- The moving lower stage of a robot's telescopic arm.
- Datum: the guide blocks' mounting plane (x = 0), the rail's centreline (y = 0), the stage's lower end (z = 0).
- Two guide blocks centred at z = 561 and 625, each with M4 threads on 26 × 26 mm.
- Belt block on the same face: M4 threads at y = 17.1, z = 484 and 522.
- Outer side: a chain hanger, M4 screws at y = 18, z = 588 and 709.
- End plates at z = 0 and 721, M6 screws 15 mm out at y = 0 and 28.5.
- Three 4 mm tubes and a lead enter from the front at z = 567 and leave at the lower end.
- A fixed plate stands at y = 46.
- Load: 5 kg, 265 mm below the end, at 14 m/s² along x.
- 400 a year.

A long, light, constant section with screw ports and a cable duct is what extrusion does well. I use 6063-T6, 30 × 57 mm with 4 mm walls, sawn to 721 mm and powder-coated, but masked under the guide and belt blocks: paint there would creep and slacken their short screws. A web splits it into two chambers, and the front one carries the tubes. A 21 × 10 mm window lets them in. Two round ports in the section are tapped M6 at both ends, so the end plates need no other fixing.

The sideways start bends it most at the lower guide block's first screws: 70 N × 0.81 m = 57 N m. Less the screw holes, that is about 12 MPa. Stiffness is the real limit; the hand sways about 2 mm, so it must settle before gripping.

The guide and belt blocks are screwed from inside the section. Opposite each 4.5 mm hole, the outer wall has a 7.5 mm hole for screw and key. The hanger's M4 threads are cut in the 4 mm wall.

The part in build123d (millimetres):

```python
"""Product second stage. The brief's datum lies at x = -48, y = 54, z = -71 here, and the stage extends from it toward -x."""

import math
from itertools import product as every
from typing import NamedTuple
from build123d import *

RIGHT = (1, 0, 0)
LEFT = (-1, 0, 0)
BACK = (0, 1, 0)
UP = (0, 0, 1)
DOWN = (0, 0, -1)


def along(point, way, distance):
    return tuple(p + w * distance for p, w in zip(point, way))


def about(centre, half):
    return centre - half, centre + half


def middle(span):
    return (span[0] + span[1]) / 2


def size(span):
    return span[1] - span[0]


def grid(x, y, z):
    return list(every(*[v if isinstance(v, (tuple, list)) else (v,) for v in (x, y, z)]))


PITCH = {3: 0.5, 4: 0.7, 5: 0.8, 6: 1, 8: 1.25, 10: 1.5, 12: 1}  # M12 is the fine thread of switches and air fittings
CLEAR = {3: 3.4, 4: 4.5, 5: 5.5, 6: 6.6, 8: 9}
SHEET = 2
PLATE = 12


class Screws(NamedTuple):
    """A set of screws: way is where the shanks point, grip runs from under the heads to the thread's mouth."""
    head: str
    d: int
    length: int
    way: tuple
    grip: float
    seats: list


class Guide(NamedTuple):
    rail_w: float
    rail_h: float
    screw: int
    sunk: float
    block_w: float
    block_l: float
    block_h: float
    block_holes: tuple  # along the rail, and across it
    thread_depth: float

    @property
    def hole_offsets(self):
        return list(every(*[about(0, pitch / 2) for pitch in self.block_holes]))

    @property
    def screw_grip(self):
        return self.rail_h - self.sunk


HG15 = Guide(15, 15, 4, 5.3, 34, 61.4, 28, (26, 26), 6)  # HIWIN HG15
TOOTH_H = 2.1
STAGE_X = (-20, 20)
PORT_D = 5
PORT_BOSS = 6
INNER_RAIL_Y = 54
SHEAVE_D = 56
STRAND_R = SHEAVE_D / 2 + TOOTH_H  # the belt rides on its teeth
REAR_STRAND = INNER_RAIL_Y + STRAND_R
JAW_X = (22, 47)
JAW_L = 40
SLIDE_X, SLIDE_Y, SLIDE_Z, SLIDE_WALL = (STAGE_X[1] + HG15.block_h, STAGE_X[1] + HG15.block_h + 30), (33, 90), (-116, 650), 4  # the second stage
SLIDE_PORTS, SLIDE_GROOVE = [(middle(SLIDE_X), 54), (middle(SLIDE_X), 82.5)], ((45.5, 49.5), 1.5)
HAND_RISE = {"runner": 0, "product": 45}  # the product arm's second stage ends higher, over the wrist
INNER_BLOCK_Z = (490, 554)
INNER_BLOCK_SCREWS = Screws("Cap", 4, 8, LEFT, SLIDE_WALL, [(SLIDE_X[0] + SLIDE_WALL, INNER_RAIL_Y + b, z + a) for z in INNER_BLOCK_Z for a, b in HG15.hole_offsets])
STRAND_BLOCK = ((JAW_X[0], SLIDE_X[0]), (REAR_STRAND - 18, REAR_STRAND), about(432, JAW_L / 2 + 4))
STRAND_BLOCK_SCREWS = Screws("Cap", 4, 12, LEFT, SLIDE_WALL, grid(SLIDE_X[0] + SLIDE_WALL, middle(STRAND_BLOCK[1]) - 4, about(middle(STRAND_BLOCK[2]), 19)))
HAND_Z = (SLIDE_Z[0] - PLATE, SLIDE_Z[0])
HAND_PLATE_SCREWS = Screws("Cap", 6, 25, UP, PLATE, [(x, y, HAND_Z[0]) for x, y in SLIDE_PORTS])
TUBE_X = middle(SLIDE_X)
TUBE_Z = 496
TUBE_WINDOW = (21, 10)
HANGER_Z = (481, 560)
HANGER_SCREWS = Screws("Button", 4, 6, LEFT, SHEET, grid(SLIDE_X[1] + SHEET, 72, (HANGER_Z[0] + 36, SLIDE_Z[1] - 12)))


def outline(*corners):
    """A sketch through corners (u, v) or (u, v, radius)."""
    with BuildSketch() as sketch:
        Polygon(*[c[:2] for c in corners], align=None)
        for corner in corners:
            if len(corner) > 2 and corner[2]:
                fillet(sketch.vertices().sort_by_distance((*corner[:2], 0))[0], corner[2])
    return sketch.sketch


def panel(u, v, radius=0):
    return outline((u[0], v[0], radius), (u[1], v[0], radius), (u[1], v[1], radius), (u[0], v[1], radius))


def oblong(centre, length, width, angle=0):
    with BuildSketch() as sketch:
        with Locations(centre):
            SlotOverall(length, width, rotation=angle)
    return sketch.sketch


def slab(sketch, way, span, mode=Mode.ADD):
    """Extrudes a sketch along RIGHT (it is drawn in y, z), BACK (x, z) or UP (x, y)."""
    plane = {RIGHT: Plane.YZ.offset(span[0]), BACK: Plane.XZ.offset(-span[0]), UP: Plane.XY.offset(span[0])}[way]
    extrude(plane * sketch, amount=size(span), dir=way, mode=mode)


def cut(sketch, way, span):
    slab(sketch, way, span, Mode.SUBTRACT)


def rods(d, points, way, length, mode=Mode.ADD):
    with Locations(*[Plane(origin=p, z_dir=way).location for p in points]):
        Cylinder(d / 2, length, align=(Align.CENTER, Align.CENTER, Align.MIN), mode=mode)


def holes(d, points, way, depth):
    rods(d, points, way, depth, Mode.SUBTRACT)


def clearance(*sets, extra=0):
    for s in sets:
        holes(CLEAR[s.d] + extra, s.seats, s.way, s.grip)


def mouths(screws):
    return [along(p, screws.way, screws.grip) for p in screws.seats]


def tapped_through(wall, *sets):
    for s in sets:
        holes(s.d, mouths(s), s.way, wall)


def blind_thread(d, points, way, engaged):
    depth = math.ceil(engaged + 1.5 * PITCH[d])
    holes(d, points, way, depth)
    holes(d - PITCH[d], points, way, depth + 2 * PITCH[d])


def boss_roots(section, ports, radius):
    return [v for v in section.vertices() if any(abs(math.dist((v.X, v.Y), p) - radius) < 0.01 and abs(v.Y - p[1]) > 0.01 for p in ports)]


def second_stage_section():
    (left, right), (front, back), wall = SLIDE_X, SLIDE_Y, SLIDE_WALL
    web = about(SLIDE_PORTS[0][1], 1.5)
    with BuildSketch() as section:
        add(panel(SLIDE_X, SLIDE_Y, 1.5))
        for span in ((front + wall, web[0]), (web[1], back - wall)):
            add(panel((left + wall, right - wall), span, 0.5), mode=Mode.SUBTRACT)
        add(panel(about(right, SLIDE_GROOVE[1]), SLIDE_GROOVE[0], 0.5), mode=Mode.SUBTRACT)
        with Locations(*SLIDE_PORTS):
            Circle(PORT_BOSS - 0.5)
            Circle(PORT_D / 2, mode=Mode.SUBTRACT)
        fillet(boss_roots(section, SLIDE_PORTS, PORT_BOSS - 0.5), 1)
    return section.sketch


def second_stage_span(arm):
    return SLIDE_Z[0] + HAND_RISE[arm], SLIDE_Z[1]


def second_stage(arm, hanger_screws):
    with BuildPart() as stage:
        slab(second_stage_section(), UP, second_stage_span(arm))
        for screws in (INNER_BLOCK_SCREWS, STRAND_BLOCK_SCREWS):
            clearance(screws)
            holes(7.5, [(SLIDE_X[1], y, z) for x, y, z in screws.seats], LEFT, SLIDE_WALL)  # to reach the screws
        cut(oblong((TUBE_X, TUBE_Z), *TUBE_WINDOW), BACK, (SLIDE_Y[0], SLIDE_Y[0] + SLIDE_WALL))
        tapped_through(SLIDE_WALL, hanger_screws)
        for z, way in zip(second_stage_span(arm), (UP, DOWN)):
            blind_thread(HAND_PLATE_SCREWS.d, [(x, y, z) for x, y in SLIDE_PORTS], way, HAND_PLATE_SCREWS.length - HAND_PLATE_SCREWS.grip)
    return stage.part


part = second_stage("product", HANGER_SCREWS)

with BuildPart() as mirrored:
    mirror(part, about=Plane.YZ)

result = mirrored.part
```
